People in an archive should see from the aisle that a robot is live, so green lights sit in a recessed band round its base, and this part is the lens of one of them. It lies on a vertical steel wall and covers an opening of 82 × 14 mm, through which an LED strip of 76 × 10 × 3 mm on the lens's back reaches; from the opening's centre, M3 threads lie 47 mm to each side, the next lens's centre is 116 mm away, and a cabinet overhangs 24 mm above. It bears no load, must be removable from outside, and is needed 400 times a year.

Green acrylic colours and spreads the light in one piece. A flat plate with two holes comes straight off the laser, which also leaves a clear edge.

At 108 × 26 mm it hides the opening with 13 mm to spare at each end and 6 mm above and below. It leaves 8 mm to the next lens and 11 mm under the cabinet. The corners have a 6 mm radius.

The plate is 10 mm thick, so its lit edges stand out from the wall and show from the side as well. The two 3.4 mm holes lie over the threads, 7 mm from the ends; that leaves 5.3 mm of acrylic beyond each hole. The strip is bonded to the back, between the screws, and comes away with the lens.

CAD program (FreeCAD, mm):

```python
"""End light bar."""

import FreeCAD as App
import Part
from FreeCAD import Vector

CLEAR = {2: 2.4, 2.5: 2.9, 3: 3.4, 4: 4.5, 5: 5.5, 6: 6.6, 8: 9}
LIGHT_L = {"Side": 142, "End": 108}
LIGHT_H = 26
LIGHT_T = 10
LIGHT_SCREW = 7


def light_screws(kind):
    return [s * (LIGHT_L[kind] / 2 - LIGHT_SCREW) for s in (-1, 1)]


kind = "End"

bar = Part.makeBox(LIGHT_L[kind], LIGHT_H, LIGHT_T, Vector(-LIGHT_L[kind] / 2, -LIGHT_H / 2, 0))
uprights = [e for e in bar.Edges if abs(e.CenterOfMass.z - LIGHT_T / 2) < 1e-6]
bar = bar.makeFillet(6, uprights)
holes = [Part.makeCylinder(CLEAR[3] / 2, LIGHT_T, Vector(u, 0, 0)) for u in light_screws(kind)]
bar = bar.cut(holes)

result = bar
Part.show(result)
```
